- Stiffens the bent corner of a welded stand frame, in the plane of the bend.
- Neighbours: a level leg and a leaning upright, both round and 32 mm outside. Their centre lines would meet at 72 degrees; that meeting point is the datum.
- The brace's centre line meets the leg's 167 mm from the datum, and the upright's 238 mm from it.
- The leg has a 3 mm vent hole where the brace lands.
- Load along its length, if it took all the bending of the corner: about 1.9 kN of push when the stand is parked, and 2.5 kN of pull in a proof lift.
- Damp garages. 40,000 a year.

With 2.5 kN along it at most, this piece needs little steel. A tube 16 mm outside with a 1.5 mm wall has 68 mm² of section, so the stress is 37 MPa. I keep the 1.5 mm wall because it has to be welded to 2 mm or so of frame tube without burning through. S355 welds readily.

The centre lines set the length, 245 mm between crossings, and the angles: 67.5 degrees to the leg and 40.5 degrees to the upright. Flat cuts would touch a round tube at two points only, so both ends are coped with a 32 mm cutter and sit on the tubes all round. That leaves about 203 mm of clear length, too short for buckling to matter at this load.

It needs no vent of its own, since the leg's hole opens into it. It is sawn, coped in a jig, deburred, and powder coated with the frame.

The part in CadQuery (millimetres):

```python
"""Brace, along Z from the leg to the upright.

The origin is where its centre line meets the leg's. The brief's datum lies 167 mm from there along the leg, on the +Y side.
"""

from math import cos, radians, sin
import cadquery as cq

TUBE_D = 32
BAR_D = 16
BAR_WALL = 1.5
LEAN = 18  # of the upright, from square to the leg, toward the leg
BRACE_AT = 167  # along the leg, from the corner
BRACE_TILT = 22.5
BRACE_L = BRACE_AT * cos(radians(LEAN)) / sin(radians(LEAN + BRACE_TILT))  # between centre lines

brace = cq.Workplane("XY").circle(BAR_D / 2).circle(BAR_D / 2 - BAR_WALL).extrude(BRACE_L)

# copes for leg and upright
tube = cq.Workplane("XY").circle(TUBE_D / 2).extrude(2 * TUBE_D, both=True)
leg = tube.rotate((0, 0, 0), (1, 0, 0), BRACE_TILT - 90)
upright = tube.rotate((0, 0, 0), (1, 0, 0), BRACE_TILT + LEAN).translate((0, 0, BRACE_L))

result = brace.cut(leg).cut(upright)
```
